- Finger grip for three thumbscrews on a laboratory syringe pump; one design serves all three.
- Each screw offers a knurled spigot, 5.05 mm across.
- On two screws the spigot stands 4.7 mm out of an 8 mm collar, and the grip must sit on that collar.
- On the third it stands 5.2 mm out of a flat wall, through a 5.5 mm hole. Here the grip turns with the screw and must stay 0.2 mm off the wall.
- When the third screw's block is fully back, a fixed block lies behind that wall, its top 8.5 mm below the screw's axis. The grip must pass over it.
- Tightening takes up to 200 N mm, by finger and thumb, with no more than 30 N.
- 10 to 40 °C, wiped with water or 70% ethanol.
- Three per pump, 9,000 a year.

At 9,000 a year a moulded knob pressed on the spigot is the cheap answer. Glass-filled polyamide is stiff enough to hold on a knurl.

The head is 16 mm across, which passes the fixed block with 0.5 mm to spare. At 200 N mm, finger and thumb each push with 200 / 16 = 12.5 N. Sixteen flutes, 0.5 mm deep, give them hold, and run along the mould's pull.

The bore is 5 mm wide and 5 mm deep, and blind. The 4.7 mm spigots don't reach its floor, so those knobs seat on their collars. The 5.2 mm spigot does, and that leaves the 0.2 mm gap at the wall. The torque loads the knurl with 200 / 2.5 = 80 N round its surface, about 1 MPa.

A 9 mm neck carries the head 3 mm out. A ring-shaped groove under the head, 2 mm deep, keeps the walls between about 1.5 and 2.5 mm, so that the head doesn't sink as it cools.

The part in CadQuery (millimetres):

```python
"""Knob. z = 0 at the neck's face."""

import cadquery as cq

DRAFT = 1
KNOB_D = 16
KNOB_H = 4.5
NECK_D = 9
NECK_H = 3
KNOB_BORE = (5, 5)
FLUTES = 16

outline = (
    cq.Sketch()
    .circle(KNOB_D / 2)
    .parray(KNOB_D / 2 + 0.5, 180 / FLUTES, 360, FLUTES)
    .circle(1, mode="s")
    .reset()
    .clean()
)

envelope = (
    cq.Workplane("XZ")
    .polyline([
        (0, NECK_H),
        (KNOB_D / 2 + 1, NECK_H),
        (KNOB_D / 2 + 1, NECK_H + KNOB_H - 2),
        (KNOB_D / 2 - 1, NECK_H + KNOB_H),
        (0, NECK_H + KNOB_H),
    ])
    .close()
    .revolve(360, (0, 0, 0), (0, 1, 0))
)

neck = cq.Workplane("XY").circle(NECK_D / 2).extrude(NECK_H)

groove = (
    cq.Workplane("XY", origin=(0, 0, NECK_H))
    .circle((KNOB_D - 4) / 2)
    .circle((NECK_D + 0.4) / 2)
    .extrude(2)
)

knob = (
    cq.Workplane("XY", origin=(0, 0, NECK_H))
    .placeSketch(outline)
    .extrude(KNOB_H, taper=DRAFT)
    .intersect(envelope)
    .union(neck)
    .cut(groove)
    .faces("<Z")
    .workplane(origin=(0, 0, 0))
    .hole(KNOB_BORE[0], KNOB_BORE[1])
)

result = knob
```
